We need 156,000 hinge pins a year for the plastic tracks of a small indoor robot. Each joins two links, 42 mm wide, through seven interleaved knuckles. Four belong to the link that must hold the pin, with 1.55 mm holes; the outermost of these is 3.2 mm wide and starts at the track's edge. The other three turn on the pin in 1.7 mm holes. The pull is 40 N at most. The pin may not stand out at either side or creep out in use, yet students must be able to push it in and drive it out again with a punch.

The holes ask for a plain 1.5 mm wire that slides through all seven knuckles and grips only in the last. So one end has a fine straight knurl, 1.6 mm over its ridges and 2.7 mm long, which stays within the 3.2 mm knuckle. Only the ridges bite, 0.05 mm over the hole's diameter, so a punch can still move it.

The other end is pointed by 0.3 mm to find its way from knuckle to knuckle. The length of 41.6 mm leaves both ends 0.2 mm below the track's edges.

Strength is no issue: 40 N over six shear planes of 1.77 mm² is under 4 MPa. That allows soft C10C wire, cut and pointed in one blow, with the knurl rolled on, which suits this quantity. A black finish protects it.

The part in OpenSCAD (millimetres):

```openscad
// Track pin. The knurled end, at z = 0, grips the outermost knuckle.

$fn = 96;

link_w = 42;
pin_d = 1.5;
pin_l = link_w - 0.4;
knurl_d = 1.6;  // only the ridges of the knurl bite into the knuckle
knurl_l = 2.7;
pin_profile = [
    [0, 0],
    [knurl_d / 2, 0],
    [knurl_d / 2, knurl_l],
    [pin_d / 2, knurl_l + 0.2],
    [pin_d / 2, pin_l - 0.3],
    [pin_d / 2 - 0.3, pin_l],
    [0, pin_l]
];

module pin() {
    rotate_extrude()
        polygon(pin_profile);
}

pin();
```
